The waist of a welding robot turns about a fixed tube that carries the wiring harness up through the middle of a grease-filled reducer. This part is that tube; 300 are needed a year.

Heights are measured upward from the underside of the base deck, where the tube is fixed and from where it is fitted.
- Deck: 76 mm flat landing with three M4 threads on a 62 mm circle; 50.03 mm bore from 4.1 to 13.5 mm.
- Below that bore, a 53.1 mm recess for a 50 × 2 mm O-ring. Its lowest 1.5 mm opens as a 20° cone to 54.2 mm.
- Reducer: 52 mm bore from 15 mm up.
- Rotating lip seal for a 50 mm shaft, at 132.7 to 140.7 mm.
- Harness 35 mm thick; a push-in bush for a 44 mm bore protects it at the top.
- Grease outside, no leakage; the waist turns 167° each way.

The seal and the bush fix both diameters, 50 outside and 44 inside, which leaves a 3 mm wall. C45 steel wears less under the slow lip seal than aluminium would, and the tube is turned from heavy tube so that little is bored away.

A 72 × 5 mm flange with three 4.5 mm holes takes the screws from below. Next to it a collar, 52.8 mm across and 1.5 mm high, fills the cone of the O-ring's recess. Without it the ring could creep into the cone and lose its squeeze.

The tube enters both the O-ring and the lip seal nose first, so the nose tapers at 20°, from 50 to 46.5 mm over 4.8 mm. It ends 146.1 mm above the deck's underside. The full 50 mm diameter runs to 141.3, just past the seal's top edge at 140.7. The lip seal sets the size of the nose, since its lip points down toward the grease and so meets it: a 50 mm shaft should start at about 46.5 mm there, and an end of 48 mm, 1.5 mm more, can fold the lip back and let grease out. The bore has a 1.5 mm chamfer at the bottom, where the harness enters.

CAD program (CadQuery, mm):

```python
"""Cable sleeve."""

import math
import cadquery as cq

SPOT = 2
LEAD_IN = 0.5
SEAL_SLOPE, GLAND_LEAD = math.tan(math.radians(20)), 1.5  # lead-ins for a radial O-ring, ISO 3601-2: slope, length in the gland
CLEARANCE = 4.5  # for M4

DECK = (55, 65)
SLEEVE_D, SLEEVE_BORE, SLEEVE_FLANGE, SLEEVE_TOP = 50, 44, (72, 5), 203.1
SLEEVE_NOSE = 46.5  # diameter of its end, which enters the lip seal against the lip
SLEEVE_GLAND = (53.1, 2.6)
SLEEVE_COLLAR = (SLEEVE_GLAND[0] - 0.3, GLAND_LEAD)  # fills that lead-in, and keeps the ring behind it

r, bore, rim, collar = SLEEVE_D / 2, SLEEVE_BORE / 2, SLEEVE_FLANGE[0] / 2, SLEEVE_COLLAR[0] / 2
foot = -SLEEVE_FLANGE[1]
top = SLEEVE_TOP - DECK[0] - SPOT
nose = (SLEEVE_D - SLEEVE_NOSE) / 2

# its nose is greased, and goes through the O-ring and the lip seal
SLEEVE_PROFILE = [
    (bore, foot + 3 * LEAD_IN),
    (bore + 3 * LEAD_IN, foot),
    (rim - LEAD_IN, foot),
    (rim, foot + LEAD_IN),
    (rim, -LEAD_IN),
    (rim - LEAD_IN, 0),
    (collar, 0),
    (collar, SLEEVE_COLLAR[1]),
    (r, SLEEVE_COLLAR[1]),
    (r, top - nose / SEAL_SLOPE),
    (r - nose, top),
    (bore + LEAD_IN, top),
    (bore, top - LEAD_IN),
]

piece = cq.Workplane("XZ").polyline(SLEEVE_PROFILE).close().revolve(360, (0, 0, 0), (0, 1, 0))

holes = (
    cq.Workplane("XY", origin=(0, 0, foot))
    .polarArray(62 / 2, 0, 360, 3)
    .circle(CLEARANCE / 2)
    .extrude(SLEEVE_FLANGE[1])
)

result = piece.cut(holes)
```
